A carton gripper's two jaws swing on 25 mm shafts, and this part carries one end of both shafts, which butt against its inner face at (±345, -20) and are held by M10 screws; the datum is the gripper's middle at the height of its tool face. If one jaw is blocked, a shaft pushes with up to 7 kN sideways in the part's plane. Four 50 x 70 mm steel tubes from the rest of the frame meet the inner face at (±252, -265) and (±120, -265), and a terminal box hangs on two M6 screws at (-280, -21) and (-280, -41). For assembly the jaws are lowered in from above, past the inner face. Two 12 mm air hoses loop out and back through the part's plane, between the shafts and about 100 mm below them. The hall is dusty, and 200 are built a year.

All forces lie in one plane, so a single flat plate is enough, laser-cut from 10 mm S355, which welds well to the tubes. It has the shape of a wide U. Two uprights, 60 mm wide, reach up to the hinges, and the open middle lets the air hoses through.

The weak place is an upright's root, 190 mm below the hinge. There 7,000 x 190 / (10 x 60² / 6) gives 222 MPa, against a yield of 355.

The lower band is 100 mm high, so the 70 mm tubes have room for welds all round. An arch 180 mm wide leaves 55 mm of it in the middle. Even if that took the whole moment, it would see about 300 MPa.

The 11 mm shaft holes and the M6 threads are drilled for position after cutting. Four more 11 mm holes lie along the lower edge. Edges are broken on both sides, since hands reach in here.

CAD program (OpenSCAD, mm):

```openscad
// End frame.

$fn = 96;

M10_CLEAR = 11;
eps = 0.01;

FRAME_T = 10;
FRAME_TOP = -210;
FRAME_BOTTOM = -310;
UPRIGHT_Y = 280;
UPRIGHT_W = 60;
ARCH_W = 180;
ARCH_H = 45;
HINGE_Y = 345;
HINGE_Z = -20;
TERMINAL_Z = -17;
TERMINAL_TAPS = [for (z = [-24, -4]) [-UPRIGHT_Y, TERMINAL_Z + z]];
FRAME_BORES = [[HINGE_Y, HINGE_Z], [-HINGE_Y, HINGE_Z]];
FRAME_HOLES = [for (side = [-1, 1], y = [175, 335]) [side * y, FRAME_BOTTOM + 16]];

function unit(v) = v / norm(v);
function xy(p) = [p.x, p.y];

// The arc that rounds corner p between its neighbours a and b.
function corner_arc(a, p, b) =
    let (
        r = p.z,
        u = unit(xy(a) - xy(p)),
        v = unit(xy(b) - xy(p)),
        half_angle = acos(u * v) / 2,
        centre = xy(p) + unit(u + v) * r / sin(half_angle),
        start = xy(p) + u * r / tan(half_angle) - centre,
        from = atan2(start.y, start.x),
        turn = (180 - 2 * half_angle) * sign(cross(-u, v)),
        steps = ceil($fn * abs(turn) / 360)
    )
    [for (i = [0:steps]) centre + r * [cos(from + turn * i / steps), sin(from + turn * i / steps)]];

// A polygon through corners; a corner's third number is its radius.
module outline(points) {
    n = len(points);
    polygon([
        for (i = [0:n - 1])
            each corner_arc(points[(i + n - 1) % n], points[i], points[(i + 1) % n])
    ]);
}

module drill(spots, d) {
    for (p = spots)
        translate([p.x, p.y, -eps])
            cylinder(d = d, h = FRAME_T + 2 * eps);
}

// saddle: the height of the top edge between the uprights.
function frame_corners(saddle) =
    let (
        inner = UPRIGHT_Y - UPRIGHT_W / 2,
        outer = UPRIGHT_Y + UPRIGHT_W / 2,
        half = [
            [ARCH_W / 2, FRAME_BOTTOM + ARCH_H, 12],
            [ARCH_W / 2, FRAME_BOTTOM, 5],
            [HINGE_Y + 10, FRAME_BOTTOM, 8],
            [HINGE_Y + 10, FRAME_TOP, 8],
            [outer, FRAME_TOP, 10],
            [outer, HINGE_Z - 60, 20],
            [HINGE_Y + 26, HINGE_Z - 20, 15],
            [HINGE_Y + 26, HINGE_Z + 26, 22],
            [inner, HINGE_Z + 26, 8],
            [inner, saddle, 15]
        ]
    )
    concat(half, [for (i = [len(half) - 1:-1:0]) [-half[i].x, half[i].y, half[i].z]]);

module frame() {
    difference() {
        linear_extrude(FRAME_T)
            outline(frame_corners(FRAME_TOP));
        drill(FRAME_BORES, M10_CLEAR);
        drill(FRAME_HOLES, 11);
        drill(TERMINAL_TAPS, 6);
    }
}

frame();
```
